In a sewer crawler's camera head this is the middle body, 30 a year, which joins lamp, camera and rear cover and stays dry inside under 2 m of water. From its front face backward: a 100 mm ring with eight M3 screws on a 91 mm circle clamps a lamp window of 84.6 mm diameter and 3 mm edge thickness; behind it goes a ring-shaped lamp board, 48 to 77.4 mm across, its front 9.4 mm down, held by three M2 screws at 27.5 mm radius and with a plug at its back; the camera barrel has a 40 mm foot level with the window's back, a 22 mm pilot and four M3 threads on 31 mm. A 100 mm cover closes the back, 14.5 mm down, by four M3 screws on the same 91 mm circle, and the head hangs by four M4 screws from behind at ±45, ±7 mm. Seen from the front, the ring's and the barrel's screws are evenly spaced from the top; the cover's stand 22.5° to either side of top and bottom; the lamp board's stand 62.6°, 187.8° and 297.4° anticlockwise from its plug, which is at the top on the same radius.

Nearly every neighbour is round and shares one axis, so the body is turned from aluminium 6061-T6 in few settings, then drilled and milled, and anodised. It is a disc of 100 mm, 14.5 thick.

An 85 mm recess, 3 mm deep, takes the window flush. The same level carries the barrel's foot, and a 22 mm bore centres its pilot. Between them a channel from 47 to 78 mm holds the lamp board. The board rests on an inner ledge 11 mm down, and outside 60 mm the floor drops another 2.3 mm, which leaves 1.2 mm of metal.

Front and back each have a groove for an 80 mm O-ring. All M3 and M4 threads for ring, cover and arms lie outside these grooves, so they can run right through without a leak path.

The barrel's four screws are countersunk from behind and lie flush under the cover. A 12 × 8 mm slot lets the lamp's plug through to the back.

CAD program (CadQuery, mm):

```python
"""Head housing. z runs forward and y up; z = 0 is the front of the clamping ring, 5 mm ahead of the housing's front face."""

import math
import cadquery as cq

CLEAR = {2: 2.4, 3: 3.4, 4: 4.5, 5: 5.5, 6: 6.6}
COUNTERSINK = {3: 6.72, 4: 8.96}  # ISO 10642
EDGE = 0.5
GROOVE_W = 2.1
GROOVE_H = 1.15
SIDES = (1, -1)  # left, right
HEAD_D = 100
RING_T = 5
RING_PCD = 91
RING_SCREWS = 8
BARREL_PCD = 31
BARREL_PILOT = 22
WINDOW_D = 85
WINDOW_T = 3
OUTER_SEAL = 80
WINDOW_BACK = -RING_T - WINDOW_T
HEAD_BACK = -19.5
CHANNEL_IN, CHANNEL_OUT, LAMP_SEAT, RELIEF_IN, RELIEF_FLOOR = 47, 78, -16, 60, -18.3
LAMPS = 23
LAMP_SCREWS = [(27.5 * math.cos(math.radians(a)), 27.5 * math.sin(math.radians(a))) for a in (90 + k * 360 / LAMPS for k in (4, 12, 19))]
LAMP_PLUG, LAMP_PLUG_WAY = (0, 27.5), (12, 8)
COVER_SCREWS = [(RING_PCD / 2 * math.cos(math.radians(a)), RING_PCD / 2 * math.sin(math.radians(a))) for a in (67.5, 112.5, 247.5, 292.5)]
BLOCK_SCREWS = [(45, 7), (45, -7)]


def level(z):
    return cq.Workplane("XY", origin=(0, 0, z))


def groove_radii(bore):
    inner = bore / 2 - 0.1
    return inner, inner + GROOVE_W


def block_screws():
    return [(s * x, y) for s in SIDES for x, y in BLOCK_SCREWS]


def lamp_plug_way():
    way = cq.Sketch().rect(*LAMP_PLUG_WAY).vertices().fillet(2.2)
    return way.moved(cq.Location(cq.Vector(*LAMP_PLUG, 0)))


front, back = level(-RING_T), cq.Workplane("back", origin=(0, 0, HEAD_BACK))
seal_in, seal_out = groove_radii(OUTER_SEAL)

housing = (
    level(HEAD_BACK)
    .circle(HEAD_D / 2)
    .extrude(-RING_T - HEAD_BACK)
    .edges("%CIRCLE")
    .chamfer(0.3)
    .copyWorkplane(front)
    .circle(WINDOW_D / 2)
    .cutBlind(-WINDOW_T)
    .copyWorkplane(front)
    .hole(BARREL_PILOT)
    .edges(cq.selectors.RadiusNthSelector(0))
    .edges(">Z")
    .chamfer(EDGE)
)

housing = (
    housing.copyWorkplane(level(WINDOW_BACK))
    .circle(CHANNEL_OUT / 2)
    .circle(CHANNEL_IN / 2)
    .cutBlind(LAMP_SEAT - WINDOW_BACK)
    .copyWorkplane(level(WINDOW_BACK))
    .circle(CHANNEL_OUT / 2)
    .circle(RELIEF_IN / 2)
    .cutBlind(RELIEF_FLOOR - WINDOW_BACK)
)

for plane in (level(WINDOW_BACK), back):
    housing = housing.copyWorkplane(plane).circle(seal_out).circle(seal_in).cutBlind(-GROOVE_H)

housing = housing.copyWorkplane(back).placeSketch(lamp_plug_way()).cutBlind(HEAD_BACK - LAMP_SEAT)

housing = housing.copyWorkplane(front).polarArray(RING_PCD / 2, 90, 360, RING_SCREWS).hole(3)
for points, d in ((COVER_SCREWS, 3), (block_screws(), 4), (LAMP_SCREWS, 2)):
    housing = housing.copyWorkplane(front).pushPoints(points).hole(d)

housing = housing.copyWorkplane(back).polarArray(BARREL_PCD / 2, 90, 360, 4).cskHole(CLEAR[3], COUNTERSINK[3], 90)

result = housing
```
